In an adhesive heater, a hot metal sleeve stands inside a cooler housing. Its upper end must be centred in the housing's lid without touching it. Datum: the top rim of the sleeve's neck.

- Sleeve: aluminium, neck 30 in diameter, 9 long, at up to 160 °C; its mouth is flared to 27.
- Lid: bore 33.1, from 6.5 above the datum, where it has a 0.5 chamfer, up to a shoulder 10.5 above the datum. Below the bore there is room of 39 or more across.
- A bowed spring washer, 26.5 x 32.5, works in a height of 1.5 under that shoulder and presses this part and the sleeve down.
- A syringe of 25.3 passes through and is changed often.
- 200 a year.

At 160 °C, between a hot part and one that should stay cool, I want a plastic that stands the heat and conducts badly. PTFE does both and lets the syringe slide past. It is a plain ring, turned from rod.

The washer's 1.5 mm leaves 9 mm above the rim. Below the rim a skirt laps 3 mm over the neck, which is what centres the sleeve; its bore of 30.1 leaves 0.05 mm all round at assembly. The ring's outside of 33 leaves the same in the lid, whose bore guides only the top 2 mm. The step between bore and skirt rests on the neck's rim and passes the washer's push on.

The bore is 26.4 mm, 0.55 clear of the syringe on each side, yet smaller than the sleeve's flared mouth, so the ring covers the whole rim.

PTFE grows a lot: freely heated by 140 K, a 33 mm ring gains about half a millimetre. It will close on the lid when hot, so whether the washer still moves it has to be tested. The skirt hangs below the lid's bore and grows freely: its bore gains about 0.5 mm and the neck only 0.1, so the play there rises from 0.05 to about 0.25 mm a side. The same test has to show how far the sleeve's upper end then strays.

CAD program (OpenSCAD, mm):

```openscad
// Upper insulator. Sits over the sleeve's neck and centres it in the lid; a spring washer presses both down.

$fn = 96;

SLEEVE_NECK = [30, 84];
NECK_D = [26.4, 33];
NECK_L = 9;
NECK_LAP = 3;
HOT_PLAY = 0.05;

// Revolves [radius, z] points about z.
module turned(profile) {
    rotate_extrude() polygon(profile);
}

function neck_profile() =
    let (bore = NECK_D[0] / 2, seat = SLEEVE_NECK[0] / 2 + HOT_PLAY, r = NECK_D[1] / 2)
    [[bore, NECK_L], [bore, 0], [seat, 0], [seat, -NECK_LAP], [r, -NECK_LAP], [r, NECK_L]];

turned(neck_profile());
```
